I need the upper hinge pin for a lift-off cabinet door, 4,000 a year.

It is welded along the end edge of a bracket 40 mm high. The door's plastic bush has an 8.2 mm bore, is 4.5 mm long and has a 14 mm flange underneath. The flange must run 1 mm above the bracket's top. A DIN 6799 clip, size 6 and 0.7 mm thick, keeps the door from being lifted off.

The lower hinge's pin stands 7 mm above its shoulder. This one must enter its bush first, so that the fitter finds one pin at a time. The door can rise 15 mm at most. Its inner faces pass 7.8 mm from the pin's axis.

The pin carries up to 200 N sideways and a door of about 11 kg. It works outdoors, and its bearing surface can't be painted.

An unpainted bearing surface outdoors calls for stainless steel. The pin is turned from 12 mm bright bar, with the body left at bar size.

The body is 41 mm long: 40 mm along the bracket for the weld and 1 mm above it, where the shoulder carries the bush. At 12 mm across it passes the door's inner faces with 1.8 mm to spare.

The journal is 8 mm in diameter, a running fit in the 8.2 mm bore. At 200 N, acting 2.7 mm above the shoulder, it bends at only 11 MPa, so the bush sets its size, not strength. It stands 10 mm high, 3 mm more than the lower pin, and still lets the door off within the 15 mm. The last 2.5 mm taper to 5 mm to find the bore.

The clip's groove is 6 mm in diameter and 0.8 mm wide. It starts 0.5 mm above the bush, so the clip doesn't pinch.

The model, in FreeCAD:

```python
"""Hinge pin."""

import FreeCAD as App
import Part
from FreeCAD import Vector

RAIL_H = 40
PIN_D = 12
SHOULDER = 1
JOURNAL_D = 8
JOURNAL_L = 10
TIP_D = 5
TIP_L = 2.5
BEARING_L = 4.5
GROOVE_D = 6
GROOVE_W = 0.8
CLIP_PLAY = 0.5
PIN_GROOVE = BEARING_L + CLIP_PLAY

d = PIN_D
length = RAIL_H + SHOULDER
journal = JOURNAL_L
groove = PIN_GROOVE

profile = Part.makePolygon(
    [
        Vector(0, 0, -length),
        Vector(d / 2, 0, -length),
        Vector(d / 2, 0, 0),
        Vector(JOURNAL_D / 2, 0, 0),
        Vector(JOURNAL_D / 2, 0, groove),
        Vector(GROOVE_D / 2, 0, groove),
        Vector(GROOVE_D / 2, 0, groove + GROOVE_W),
        Vector(JOURNAL_D / 2, 0, groove + GROOVE_W),
        Vector(JOURNAL_D / 2, 0, journal - TIP_L),
        Vector(TIP_D / 2, 0, journal),
        Vector(0, 0, journal),
        Vector(0, 0, -length),
    ]
)
result = Part.Face(profile).revolve(Vector(0, 0, 0), Vector(0, 0, 1), 360)
Part.show(result)
```
